On a submersible borehole pump, the motor's iron upper housing sits on the end of a thin steel shell. This part covers the housing's top and keeps knocks and sand off that seam. Heights are from the housing's top face; the cable is at 180°.
- Housing and shell: both 81 mm across. The housing's top edge has a 1 mm chamfer. The seam is at −3.2.
- Pump bracket: an 82 mm flange that clamps this part flat onto the housing, with four M6 studs at 29 mm radius, at 45, 135, 225 and 315°.
- Register: a 31.9 mm spigot on the axis rises through this part into the bracket and must locate there alone.
- Cable gland: M12 thread at 29 mm radius, 180°.
- Oil plug: at 21.5 mm radius, 90°, with a 10 mm washer that seals on the housing. It is fitted after this part.
- It stands in sandy well water for years. The pump must pass a 105 mm ring.
- 20,000 are needed a year.

A shallow cup does the job: a flat top to be clamped and a skirt over the seam. I press it from 0.8 mm stainless 304, which needs no paint that could chip under the bracket.

The skirt is 81.4 mm inside, 0.2 mm clear of the shell all round, and 83 mm outside. The cup is 6.5 mm high, so its edge ends 2.5 mm below the seam. The bend has an inside radius of 1.6 mm, twice the sheet, so that it does not crack in drawing. It needs more room than the housing's 1 mm chamfer gives: the cap's flat underside ends at 39.1 mm radius, but with that chamfer the housing's flat top runs out to 39.5 mm and holds the cap's rim up by 0.05 mm. So I have asked the housing's designer for a 1.5 mm chamfer, which ends the flat top at 39 mm and lets the cap lie flat.

All the holes are clear of what passes through them, because the register alone should locate the bracket:
- 33 mm for the register
- 6.6 mm for each stud
- 13 mm for the gland's thread
- 12 mm for the oil plug, so that its washer lands on the housing and not on the sheet

The plug's hole runs into the centre hole, which does no harm, as the cap seals nothing.

The model, in OpenSCAD:

```openscad
// Motor cap. z = 0 is its top face, 0.8 mm above the housing's top face.

$fn = 192;

CLEARANCE = 6.6;  // ISO 273 screw hole, M6
CAP_R = 41.5;
CAP_T = 0.8;
CAP_H = 6.5;
REGISTER_D = 32;
BOLT_R = 29;
STUD_ANGLES = [45, 135, 225, 315];
CABLE_ANGLE = 180;
FILL_ANGLE = 90;
FILL_R = 21.5;
FILL_D = 12;
GLAND_M = 12;
eps = 0.01;

function polar(r, angle) = [r * cos(angle), r * sin(angle)];

// Half section of the formed wall; bend is the radius of its middle line.
module sheet_section(r, h, thickness, bend) {
    centre = [r - thickness / 2 - bend, -thickness / 2 - bend];
    steps = 24;
    polygon([
        [1, 0],
        for (i = [0 : steps])
            centre + polar(bend + thickness / 2, 90 - 90 * i / steps),
        [r, -h],
        [r - thickness, -h],
        for (i = [0 : steps])
            centre + polar(bend - thickness / 2, 90 * i / steps),
        [1, -thickness]
    ]);
}

// Position and diameter
CAP_HOLES = [
    [[0, 0], REGISTER_D + 1],
    [polar(BOLT_R, CABLE_ANGLE), GLAND_M + 1],
    [polar(FILL_R, FILL_ANGLE), FILL_D],
    for (a = STUD_ANGLES) [polar(BOLT_R, a), CLEARANCE]
];

difference() {
    rotate_extrude()
        sheet_section(CAP_R, CAP_H, CAP_T, 2.5 * CAP_T);
    for (hole = CAP_HOLES)
        translate([hole[0][0], hole[0][1], -CAP_H - eps])
            cylinder(d = hole[1], h = CAP_H + 2 * eps);
}
```
